- Clear cover below the lamp in a refrigerator. It lets the light through and keeps fingers and bottles off the bulb.
- Datum: middle of the lamp window in the flat underside of a plastic box; x right, y back.
- The window is 130 × 74 mm.
- Two 3.3 mm pilot holes for 4.2 mm tapping screws lie at x = ±45, y = -51, in front of the window.
- It may hang at most 20 mm below the box.
- It is taken off whenever the bulb is changed, and gets knocked when tall bottles go in. About 4 °C, damp.
- 100,000 a year.

Knocks from bottles at 4 °C rule out brittle clear plastics such as polystyrene, so this is injection-moulded polycarbonate with 2 mm walls.

It is a shallow tray, open at the top, 140 × 84 mm at the rim and 14 mm deep. The rim laps the window by 5 mm on every side. The raised walls stiffen the clear floor, and 14 mm keeps within the 20 mm allowed. Corners of 10 mm radius, a rounded lower edge and 1.5° of draft let it leave the mould cleanly and give bottles nothing to catch.

Both screws are in front, where a screwdriver reaches them. Two flat ears, 16 mm wide and level with the rim, carry 4.5 mm holes at x = ±45, y = -51. The gate is on the back edge, out of sight.

The model, in OpenSCAD:

```openscad
// Lamp shield.

$fn = 96;
eps = 0.01;

CLEAR = 4.5;
SHIELD = [140, 84, 10, 14];
SIDES = [-1, 1];

LUG = [16, 18, 2];
LUG_R = 4;
LUG_EDGE = 8;  // from the screw to the outer edge of its lug

// The solid of a tub that hangs from its rim at z = 0.
// over carries the drafted walls on above the rim.
module tub(size, inset = 0, draft = 1.5, edge = 4, over = 0) {
    r = size[2] - inset;
    h = size[3] - inset;
    e = edge - inset;
    steps = $fn / 4;

    // centre of the bottom fillet, tangent to the drafted wall and the floor
    cx = r - (h - e) * tan(draft) - e / cos(draft);
    cz = e - h;

    hull()
        for (x = SIDES, y = SIDES)
            translate([x * (size[0] / 2 - size[2]), y * (size[1] / 2 - size[2]), 0])
                rotate_extrude()
                    polygon(concat(
                        [[0, over], [r + over * tan(draft), over]],
                        [for (i = [0 : steps])
                            let (a = -draft - (90 - draft) * i / steps)
                            [cx + e * cos(a), cz + e * sin(a)]],
                        [[0, -h]]
                    ));
}

module shell(size, wall) {
    difference() {
        tub(size);
        tub(size, wall, over = eps);
    }
}

SHIELD_SCREWS = [for (s = SIDES) [s * 45, -SHIELD[1] / 2 - 9]];

module lugs() {
    for (p = SHIELD_SCREWS)
        translate([p[0], p[1], -LUG[2]])
            linear_extrude(LUG[2])
                hull() {
                    for (s = SIDES)
                        translate([s * (LUG[0] / 2 - LUG_R), LUG_R - LUG_EDGE])
                            circle(LUG_R);
                    translate([-LUG[0] / 2, 0])
                        square([LUG[0], LUG[1] - LUG_EDGE]);
                }
}

module holes() {
    for (p = SHIELD_SCREWS)
        translate([p[0], p[1], -LUG[2] - eps])
            cylinder(d = CLEAR, h = LUG[2] + 2 * eps);
}

difference() {
    union() {
        shell(SHIELD, 2);
        lugs();
    }
    holes();
}
```
